An analyzer's arm reaches forward through a slot in a flat wall, and below the slot the wall has an assembly opening that must be covered. Measure in the wall's plane from the middle of the slot's lower edge. The slot is 402 mm wide there and 392 mm wide 89 mm higher, where the casing's own arch closes it. The opening spans x = -148 to 48 at its foot and ±170 near the slot. Threaded M4 inserts, 5 mm across and flush with the wall, lie at (±215, 67), (-154, -89) and (58, -89). Two cable grommets, 28 mm high with round ends, sit at height 34 and reach out to x = ±238 from the slot. At the foot the cover stands between side walls at x = -163 and 52, above a tray rim at -225.6. It carries no load but is wiped daily. 1,000 a year.

The wall is flat, so the cover can be too. I cut it from 3 mm ABS sheet, which needs no mould at 1,000 a year and stands up to wiping.

The outline follows what has to be hidden. It is about 500 mm wide beside the slot, then sweeps in to 211 mm at the foot, which leaves 2 mm to each side wall and 1 mm above the tray's rim. At the top the panel ends in two horns beside the slot, since the casing's arch closes the rest. The slot's lower corners have a radius of 24 mm.

The grommets' seats open into the slot, so a grommet slides in sideways with its cable. Four level slots, 4.5 mm high and 5.5 mm long, take M4 screws. Round 4.5 mm holes would leave 0.25 mm of play all round, which is too little: two holes would take up 0.5 mm between them, while a moulded wall can be out by about 1 mm over the 430 mm between the upper screws. Two slots take up 1.5 mm sideways, and they still lie under a 7.6 mm button head. In height 0.5 mm is enough, since over the 157 mm between upper and lower screws the same error comes to under 0.4 mm. Round 5.5 mm holes would not do: the panel would no longer hold down the 5 mm inserts, and the screws could pull them out of the wall.

The part in FreeCAD (millimetres):

```python
"""Front casing, in the wall's plane; z = 0 is the wall's face. The origin lies 82.4 mm below the middle of the slot's lower edge.
The constants give heights above the bench, which on_wall converts."""

import math
import FreeCAD as App
import Part
from FreeCAD import Vector

SEAM_Z = 200
WALL_LEAN = 0.1
SLOT_HALF, SLOT_Z, SLOT_CORNER, SLOT_CROWN = 196, 282, 371, 406
GROMMET_Z, GROMMET_END, GROMMET_H = 316, 238, 28
PANEL_T = 3
PANEL_SIDES = [[(-199, 372), (-226, 359), (-250, 325), (-243, 298), (-205, 262), (-172, 226), (-162.5, 196), (-161, 140)],
               [(199, 372), (226, 359), (251, 322), (239, 289), (190, 255), (138, 227), (84, 192), (57, 163), (50, 140)]]  # x, z
PANEL_SCREWS = [(-215, 349), (215, 349), (-154, 193), (58, 193)]  # x, z
TRAY_RIM = 57.5


def on_wall(x, z):
    """Where a place of this height lies in the wall's own plane."""
    return Vector(x, (z - SEAM_Z) * math.hypot(1, WALL_LEAN), 0)


def slot_outline():
    """The arm's slot."""
    start, end = on_wall(-SLOT_HALF, SLOT_CORNER), on_wall(SLOT_HALF, SLOT_CORNER)
    crown = Part.Arc(start, on_wall(0, SLOT_CROWN), end).toShape()
    sides = Part.makePolygon([end, on_wall(SLOT_HALF + 5, SLOT_Z), on_wall(-SLOT_HALF - 5, SLOT_Z), start])
    return Part.Face(Part.Wire([crown] + sides.Edges))


def grommet_outline(s, inner=SLOT_HALF - 6):
    r = GROMMET_H / 2
    centre = on_wall(s * (GROMMET_END - r), GROMMET_Z)
    top, bottom = centre + Vector(0, r, 0), centre - Vector(0, r, 0)
    end = Part.Arc(top, centre + Vector(s * r, 0, 0), bottom).toShape()
    sides = Part.makePolygon([bottom, Vector(s * inner, bottom.y, 0), Vector(s * inner, top.y, 0), top])
    return Part.Face(Part.Wire([end] + sides.Edges))


def screw_outline(centre, length, width):
    x, r = (length - width) / 2, width / 2
    a, b = centre + Vector(-x, -r, 0), centre + Vector(x, -r, 0)
    c, d = centre + Vector(x, r, 0), centre + Vector(-x, r, 0)
    return Part.Face(Part.Wire([
        Part.LineSegment(a, b).toShape(),
        Part.Arc(b, centre + Vector(length / 2, 0, 0), c).toShape(),
        Part.LineSegment(c, d).toShape(),
        Part.Arc(d, centre - Vector(length / 2, 0, 0), a).toShape(),
    ]))


thickness = Vector(0, 0, PANEL_T)

sides = []
for side in PANEL_SIDES:
    curve = Part.BSplineCurve()
    curve.interpolate([on_wall(*p) for p in side])
    sides.append(curve.toShape())
left, right = sides
bottom = Part.makePolygon([on_wall(*PANEL_SIDES[0][-1]),
                           on_wall(PANEL_SIDES[0][-1][0], TRAY_RIM + 1),
                           on_wall(PANEL_SIDES[1][-1][0], TRAY_RIM + 1),
                           on_wall(*PANEL_SIDES[1][-1])])
top = Part.makePolygon([on_wall(*PANEL_SIDES[1][0]),
                        on_wall(SLOT_HALF - 10, SLOT_CORNER - 3),
                        on_wall(-SLOT_HALF + 10, SLOT_CORNER - 3),
                        on_wall(*PANEL_SIDES[0][0])])
panel = Part.Face(Part.Wire([left] + bottom.Edges + [right] + top.Edges)).extrude(thickness)

slot = slot_outline().extrude(thickness)
lower_corners = [e for e in slot.Edges if abs(e.CenterOfMass.x) > SLOT_HALF + 4]
slot = slot.makeFillet(24, lower_corners)

cuts = [slot, grommet_outline(1).extrude(thickness), grommet_outline(-1).extrude(thickness)]
for p in PANEL_SCREWS:
    # level: the moulded wall's inserts can be 1 mm out sideways
    cuts.append(screw_outline(on_wall(*p), 5.5, 4.5).extrude(thickness))

result = panel.cut(cuts).removeSplitter()
Part.show(result)
```
